- Ties together the two sides of a camera's tilt mount and gives both clamp screws something to pull against.
- It lies between two slotted rails whose inner faces are 52 mm apart. The slots are 3.2 mm wide.
- On each side an M3 x 16 screw passes through a 3 mm link and a 6 mm rail, then ends here. Tightened, it squeezes link and rail together and fixes the tilt.
- With the screws eased, it slides 14 mm along the slots.
- Up to 44 N a side tries to slide it when clamped.
- Each rail offers a flat land from 1.6 to 4 mm below the slot's centre line, and more above.
- It is set many times in its life; 100 a year.

This is a spacer with a thread in each end, so it is a turned length of 7075-T6 bar, 52 mm long to fill the gap between the rails.

The diameter has to bridge the slot. At 6 mm, with a 0.2 mm edge break, the end face bears on 1.2 mm of rail on each side of the 3.2 mm slot and stays within the land below it. It also leaves 1.5 mm of wall round the M3 thread.

Of each 16 mm screw, 9 mm is taken by link and rail, so 7 mm enters the bar. The thread is 10 mm deep in a 12 mm hole, and the screw tightens on the link before it bottoms. Seven millimetres are 14 turns, enough for a screw that is eased and tightened often in aluminium.

CAD program (CadQuery, mm):

```python
"""Cross bar."""

import cadquery as cq

LUG_Y = 29
LUG_W = 6
BAR_D, BAR_THREAD, BAR_DRILLED, EDGE_BREAK = 6, 10, 12, 0.2
BAR_L = 2 * LUG_Y - LUG_W

bar = (
    cq.Workplane("XY")
    .circle(BAR_D / 2)
    .extrude(BAR_L / 2, both=True)
    .edges("%CIRCLE")
    .chamfer(EDGE_BREAK)
)
for end in (">Z", "<Z"):
    bar = bar.faces(end).workplane(origin=(0, 0, 0)).hole(2 * 1.5, BAR_THREAD)
    bar = bar.faces(end).workplane(origin=(0, 0, 0)).hole(2 * 1.25, BAR_DRILLED)

result = bar
```
